Inside a robot's forearm one of three nested shafts carries drive from a gear to a splined socket, and this part is the length between them. Both neighbours have a 25.00 mm bore, 15 mm deep; from the floor of the gear's bore to the floor of the socket's bore is 417 mm. Around it, the narrowest passage is 29.5 mm in diameter. Within it turns another shaft, up to 19 mm across. Peak torque is 5.5 N m and speed up to 5,000 rpm, in a dry space. The three pieces must end as one true-running shaft. 150 a year.

Between 19 and 29.5 mm there is room for a stock precision tube of 25.4 × 2 mm. It leaves 2 mm outside and 1.2 mm inside. I saw it to 417 mm; boring a bar this long would cost far more.

Strength is no issue: 5.5 N m gives less than 4 MPa of shear, also at the reduced ends. Twist is 0.08° at the peak. Taken as supported at both ends, the tube's first whirling speed is about 23,000 rpm, well above 5,000.

The ends are ground to 25.02 mm over 16 mm. That gives 0.02 mm of press in each bore, which lines the pieces up before they are welded. S355 welds without trouble. The extra millimetre of ground length keeps the step clear of the bore's mouth.

CAD program (CadQuery, mm):

```python
"""A5 tube, along z. The origin is at the robot's elbow: the floor of the gear's bore lies at z = 201, that of the socket's bore at z = 618."""

import cadquery as cq

FOREARM_L = 850
WHEEL_Z = (160, 132, 104)
SPLINE_FLOAT = 2
A5_TAIL = -230  # the tail from the wrist centre
A5_BORE = 25
SOCKET_L = 15
SOCKET_PRESS = 0.02
WHEEL_L = 84
TUBE_SEAT = WHEEL_L - SOCKET_L
A5_TUBE = (25.4, 2, WHEEL_Z[1] + TUBE_SEAT, FOREARM_L + A5_TAIL - SPLINE_FLOAT)  # outside diameter, wall, from, to


def tube(d, wall, start, end):
    return (
        cq.Workplane("XY", origin=(0, 0, start))
        .circle(d / 2)
        .circle(d / 2 - wall)
        .extrude(end - start)
    )


def tube_ends(stock, socket):
    """Diameter, start and end of a tube's two ground ends."""
    _, _, start, end = stock
    return [(socket + SOCKET_PRESS, z, z + SOCKET_L + 1) for z in (start, end - SOCKET_L - 1)]


stock = A5_TUBE
socket = A5_BORE

shaft = tube(*stock)
for d, start, end in tube_ends(stock, socket):
    shaft = shaft.cut(tube(d + 2, 1, start, end))

result = shaft
```
